- Shoulder piece of a brick-built toy robot: it finishes the torso's side with a falling front edge.
- Needed: 40,000 a year, one shape for left and right.
- Plot 48 x 32 mm, origin at the centre of its underside, front toward -x, z up.
- It sits on only one row of three studs, at x -16, 0 and 16 mm, y +8 or -8 depending on the side. Studs are 8.2 mm in diameter and 3.5 mm high.
- The other row hangs free over a swinging arm, whose top edge comes up to z = -0.1 mm when level.
- On top, at z 16 mm, it offers four studs at x 0 and 16, y ±8, for small caps and further bricks.
- Small children handle it; falls from 850 mm.

Two things pull against each other: the front should drop away, but a stud still has to fit underneath it. I let only the front 16 mm slope, from the full 16 mm height down to a nose of 4 mm, about 37 degrees. The roof is 1.2 mm thick and follows the slope, which leaves about 5.4 mm of height over the front edge of the foremost stud, enough for its 3.5 mm.

The piece is hollow ABS, injection moulded, and the core follows the sloping roof inside. Both rows underneath get wall ribs, with two tubes between them, so it grips whichever row it is set on and one mould serves both sides. The squeeze is 0.04 mm on the stud's diameter. The flat underside lets the arm come up to level. Upper edges are rounded by 0.4 mm for small hands, and the top studs have cross holes that hold an axle.

CAD program (FreeCAD, mm):

```python
"""Slope."""

import math
import FreeCAD as App
import Part
from FreeCAD import Vector

PITCH = 16
LAYER = 16
GAP = 0.1  # a side, between neighbours
WALL = 1.2
RIB = 1.1
EDGE = 0.4
DRAFT = 0.6
STUD_D, STUD_H = 8.2, 3.5
GRIP = 0.04
TUBE_D = PITCH * math.sqrt(2) - STUD_D
AXLE_D = 4.8
AXLE_RIB = 1.8
AXLE_CORE = 3.6
SLOPE_NOSE = 4


def lean(height):
    return abs(height) * math.tan(math.radians(DRAFT))


def outline(x, y, z, r=0):
    """Rectangle about the z axis at this height, with its corners rounded by r."""
    signs = [(1, 1), (-1, 1), (-1, -1), (1, -1)]
    centres = [Vector(i * (x / 2 - r), j * (y / 2 - r), z) for i, j in signs]
    if r == 0:
        return Part.makePolygon(centres + centres[:1])
    arcs = [Part.makeCircle(r, c, Vector(0, 0, 1), 90 * i, 90 * (i + 1)) for i, c in enumerate(centres)]
    edges = []
    for i, arc in enumerate(arcs):
        following = arcs[(i + 1) % 4]
        edges += [arc, Part.LineSegment(arc.Vertexes[-1].Point, following.Vertexes[0].Point).toShape()]
    return Part.Wire(edges)


def drafted(x, y, start, end, r=0):
    """Block from one height to the other, narrowing by the draft."""
    less = lean(end - start)
    tip = outline(x - 2 * less, y - 2 * less, end, r - less if r else 0)
    return Part.makeLoft([outline(x, y, start, r), tip], True, True)


def grid(nx, ny):
    return [((i - (nx - 1) / 2) * PITCH, (j - (ny - 1) / 2) * PITCH) for i in range(nx) for j in range(ny)]


def cross(start, end, ribs=0, tips=0):
    """The kit's axle section from one height down to the other, with its ribs and their tips widened by so much at the start."""
    def disc(d):
        return Part.makeCone(d / 2 - lean(start - end), d / 2, start - end, Vector(0, 0, end))

    slab = drafted(AXLE_D + 1, AXLE_RIB + ribs, start, end)
    other = drafted(AXLE_RIB + ribs, AXLE_D + 1, start, end)
    section = slab.multiFuse([other, disc(AXLE_CORE + ribs)]).removeSplitter()
    # The seam of the outer cone lies between two ribs
    around = disc(AXLE_D + tips)
    around.rotate(Vector(0, 0, 0), Vector(0, 0, 1), 45)
    return section.common(around).removeSplitter()


def cross_holes(places, mouth, floor, grip=GRIP):
    """Holes that narrow from the mouth, and at their waist grip an axle by the tips of its ribs."""
    flare = 2 * lean(floor - mouth)
    pin = cross(mouth, floor, 0.1 + flare, flare - grip)
    return [pin.translated(Vector(x, y, 0)) for x, y in places]


def studs(places, z):
    stud = Part.makeCylinder(STUD_D / 2, STUD_H + 0.2, Vector(0, 0, z - 0.2))
    stud = stud.makeFillet(EDGE, [e for e in stud.Edges if e.BoundBox.ZMin > z + STUD_H / 2])
    return [stud.translated(Vector(x, y, 0)) for x, y in places]


def clutch(nx, ny, roof):
    """Ribs on the walls and tubes between the stud places, which together grip the studs below."""
    tip = (STUD_D - GRIP) / 2 - lean(roof - STUD_H / 3)
    length, places = PITCH / 2 - GAP - WALL / 2 - 0.2 - tip, grid(nx, ny)
    width = RIB + 2 * lean(roof)
    solids = []
    for x, y in places:
        for dx, dy in ((1, 0), (-1, 0), (0, 1), (0, -1)):
            if (x + dx * PITCH, y + dy * PITCH) not in places:
                rib = drafted(length, width, roof, 0) if dx else drafted(width, length, roof, 0)
                solids.append(rib.translated(Vector(x + dx * (tip + length / 2), y + dy * (tip + length / 2), 0)))
    # The tubes thicken toward their root
    outer = TUBE_D + GRIP - 2 * lean(STUD_H / 3)
    inner = outer - 2 * RIB
    more = lean(roof)
    tube = Part.makeCone(outer / 2, outer / 2 + more, roof).cut(Part.makeCone(inner / 2, inner / 2 - more, roof))
    solids += [tube.translated(Vector(x, y, 0)) for x, y in grid(nx - 1, ny - 1)]
    return solids


def slope_body(inset):
    # Every corner is concentric with its stud
    x, y, r = (n * PITCH - 2 * (GAP + inset) for n in (3, 2, 1))
    body = drafted(x, y, 0, LAYER - inset, r / 2)
    nose = App.Placement(
        Vector(-PITCH / 2, 0, LAYER),
        App.Rotation(Vector(0, 0, 1), Vector(SLOPE_NOSE - LAYER, 0, PITCH)),
    )
    above = Part.makeBox(60, 60, 30, Vector(-30, -30, -inset))
    return body.cut(above.transformed(nose.toMatrix()))


part = slope_body(0)
part = part.makeFillet(EDGE, [edge for edge in part.Edges if edge.BoundBox.ZMin > 1])
part = part.cut(slope_body(WALL))
inner = slope_body(WALL / 2)
part = part.multiFuse([solid.common(inner) for solid in clutch(3, 2, LAYER - WALL + 0.2)]).removeSplitter()

places = [(x + PITCH / 2, y) for x, y in grid(2, 2)]
part = part.multiFuse(studs(places, LAYER)).removeSplitter()
part = part.cut(cross_holes(places, LAYER + STUD_H, LAYER - WALL))

result = part.removeSplitter()
Part.show(result)
```
